- Holds an encoder's circuit board over a spinning code disc. The read heads must sit within 0.3 mm sideways, and their 1 to 2 mm gap depends on this part's height.
- Datum: mounting face z = 0, on the shaft's axis.
- Motor bracket: bore 57 mm, 7 mm deep; M3 threads at (±25, 0) for M3 x 8 pan heads, 5.6 mm across.
- Board: 48 mm round, 1.6 mm thick, underside at z = 16. Holes of 2.5 mm at radius 20.5, at 30, 150 and 270°, for 2.2 x 6.5 tapping screws; locating holes of 1.7 mm at radius 20, at 90 and 225°.
- Rotating hub: 16 mm across through the floor; disc of 34 mm up to z = 13. Both are fitted after this part.
- Near 95 °C.
- 20,000 needed yearly.

Read heads must stay put near 95 °C, where common plastics creep. PPS with 40 % glass holds its size there, and a mould gives pilot, posts and pegs in one shot.

The pilot is 56.85 mm, which leaves 0.15 mm in the bracket's bore. Two pegs of 1.6 mm then place the board on its 1.7 mm holes, so the chain stays within 0.3 mm. The rim ends at z = 16 and carries the board all round.

A 2 mm wall stands on a 2.5 mm floor. Three 5 mm posts merge with it and stay about 1 mm clear of the disc. They take the screws in 1.8 mm holes, 7 mm deep, and are cored from below so that they don't sink. The floor's hole is 20 mm, 2 mm clear of the hub all round. A flat on the pilot, 27.5 mm from the axis, keeps the gate's stub off the bracket's bore.

CAD program (build123d, mm):

```python
"""Encoder housing."""

from math import cos, radians, sin, tan
from build123d import *

DRAFT = 2
LEAD_IN = 0.5
M3_CLEAR = 3.4
ENCODER_SEAT_D = 57
ENCODER_SCREW_X = 25
HOUSING_FLOOR, HOUSING_HOLE_D, HOUSING_D, HOUSING_WALL, HOUSING_H, HOUSING_PLAY = 2.5, 20, 42, 2, 16, 0.15
POST_R, POST_D, POST_HOLE_D, POST_HOLE_DEPTH, POST_ANGLES = 20.5, 5, 1.8, 7, (30, 150, 270)
POST_CORE_D, POST_CORE_DEPTH = 2.6, 7.5
GATE_FLAT_Y = 27.5  # a flat on the housing's pilot keeps the stub of its gate clear of the seat
PEG_R = 20
PEG_D = 1.6
PEG_H = 2
PEG_ANGLES = (90, 225)


def polar(radius, angle):
    return radius * cos(radians(angle)), radius * sin(radians(angle))


def lean(depth, angle=DRAFT):
    return depth * tan(radians(angle))


def outline(corners, plane=Plane.XY):
    """A face through corners (u, v), or (u, v, radius) where they are rounded."""
    with BuildSketch(plane) as face:
        Polygon(*[corner[:2] for corner in corners], align=None)
        for radius in sorted({corner[2] for corner in corners if len(corner) > 2}):
            fillet([face.vertices().sort_by_distance((*c[:2], 0))[0] for c in corners if c[2:] == (radius,)], radius)
    return face.sketch


def section(*corners):
    """A half section (r, z), to be revolved about Z."""
    return outline(corners, Plane.XZ)


ON_FACE = (Align.CENTER, Align.CENTER, Align.MIN)
UNDER_FACE = (Align.CENTER, Align.CENTER, Align.MAX)
ENCODER_POINTS = [(side * ENCODER_SCREW_X, 0) for side in (1, -1)]
POST_POINTS = [polar(POST_R, angle) for angle in POST_ANGLES]
PEG_POINTS = [polar(PEG_R, angle) for angle in PEG_ANGLES]

outer, inner, draft = HOUSING_D / 2, HOUSING_D / 2 - HOUSING_WALL, lean(HOUSING_H - HOUSING_FLOOR, 1)
pilot = (ENCODER_SEAT_D - HOUSING_PLAY) / 2
with BuildPart() as housing:
    revolve(section((HOUSING_HOLE_D / 2, 0), (pilot - LEAD_IN, 0), (pilot, LEAD_IN), (pilot, HOUSING_FLOOR), (outer + draft, HOUSING_FLOOR, 0.4),
                    (outer, HOUSING_H), (inner, HOUSING_H), (inner - draft, HOUSING_FLOOR, 0.8), (HOUSING_HOLE_D / 2, HOUSING_FLOOR)), Axis.Z)
    split(bisect_by=Plane.XZ.offset(GATE_FLAT_Y), keep=Keep.BOTTOM)
    with Locations([(x, y, HOUSING_FLOOR) for x, y in POST_POINTS]):
        Cone(POST_D / 2 + draft, POST_D / 2, HOUSING_H - HOUSING_FLOOR, align=ON_FACE)
    with Locations([(x, y, HOUSING_H) for x, y in POST_POINTS]):
        Cylinder(POST_HOLE_D / 2, POST_HOLE_DEPTH, align=UNDER_FACE, mode=Mode.SUBTRACT)
    with Locations(POST_POINTS):
        Cone(POST_CORE_D / 2, POST_CORE_D / 2 - lean(POST_CORE_DEPTH, 1), POST_CORE_DEPTH, align=ON_FACE, mode=Mode.SUBTRACT)
    with Locations([(x, y, HOUSING_H) for x, y in PEG_POINTS]):
        Cylinder(PEG_D / 2, PEG_H, align=ON_FACE)
    chamfer(housing.edges().group_by(Axis.Z)[-1], 0.3)
    with Locations(ENCODER_POINTS):
        Hole(M3_CLEAR / 2, HOUSING_FLOOR)

result = housing.part
```
